Turntable plate for a robot's head. Datum: pan axis, z = 0 on the spindle's top face, front at −y.

- Spindle: 34.8 mm pilot, 3 mm high, with cable bore; four M5 threads on a 60 mm circle, at 45°.
- Two upright cheeks stand on the plate at x = ±45, feet 10 mm wide from y = −96 to −54, M5 threads in them at y = −87 and −64.
- A light round cover turns with the plate. Its pillars have M4 studs, at (±45, 130) and (±70, 30).
- Room: 180 mm radius. The cover's underside is 24 mm above z = 0. A fixed pinion below reaches 71 mm radius and comes within 1 mm of z = 0.
- Load: head and neck, 4.5 kg, centred 120 mm in front; pan torque 12 N m at peak.
- Indoors, two a year.

The head hangs 120 mm ahead of the spindle, and the cover's pillars reach 130 mm behind it. A flat plate joins them all; at this volume it is laser-cut from 6.35 mm aluminium, then drilled and tapped.

It runs from y = −110 to 148, widest at 163 mm near the spindle and narrower toward both ends. The furthest corner stays inside 160 mm radius. Bending is greatest at the spindle's front screws: 44 N x 0.1 m on about 137 mm of net width is some 5 MPa.

A 35 mm hole fits the spindle's pilot and keeps the cable bore open. The spindle and cheek holes are 5.5 mm clearance. The cheeks' screws come from below, and their heads pass 3 mm outside the pinion as the plate turns. The pillars get M4 threads in the plate.

A 70 x 60 mm opening behind the spindle saves about 70 g.

The model, in CadQuery:

```python
"""Pan plate. Here z is measured from the floor: the spindle's top face, the brief's z = 0, lies at z = 1114."""

import cadquery as cq

NECK_AHEAD = 114
TOP_SCREWS = ((45, 130), (70, 30))
PLATE = 6.35
GEAR_Z, GEAR_FACE = 1106, 8
FRONT, REAR = -110, 148
TOP_PCD = 60
PILOT = 35
PAN_PLATE_Z = GEAR_Z + GEAR_FACE
CHEEK_X, CHEEK_T = 40, 10
CHEEK_SCREWS = (27, 50)
CLEAR = {2: 2.4, 2.5: 2.9, 3: 3.4, 4: 4.5, 5: 5.5, 6: 6.6, 8: 9}

PAN_PLATE_TOP = PAN_PLATE_Z + PLATE

cheek_points = [(side * (CHEEK_X + CHEEK_T / 2), y - NECK_AHEAD) for side in (-1, 1) for y in CHEEK_SCREWS]
top_points = [(side * x, y) for x, y in TOP_SCREWS for side in (-1, 1)]

window = (
    cq.Workplane("XY", origin=(0, 88, PAN_PLATE_Z))
    .rect(70, 60)
    .extrude(PLATE)
    .edges("|Z")
    .fillet(15)
)

plate = (
    cq.Workplane("XY", origin=(0, 0, PAN_PLATE_Z))
    .polyline([(-60, FRONT), (60, FRONT), (82, 30), (58, REAR), (-58, REAR), (-82, 30)])
    .close()
    .extrude(PLATE)
    .edges("|Z and (<X or >X)")
    .fillet(30)
    .edges("|Z and <Y")
    .fillet(10)
    .edges("|Z and >Y")
    .fillet(15)
    .cut(window)
)

plate = (
    plate.copyWorkplane(cq.Workplane("XY", origin=(0, 0, PAN_PLATE_TOP)))
    .pushPoints([(0, 0)])
    .hole(PILOT)
    .polarArray(TOP_PCD / 2, 45, 360, 4)
    .hole(CLEAR[5])
    .pushPoints(cheek_points)
    .hole(CLEAR[5])
    .pushPoints(top_points)
    .hole(4)
)

result = plate
```
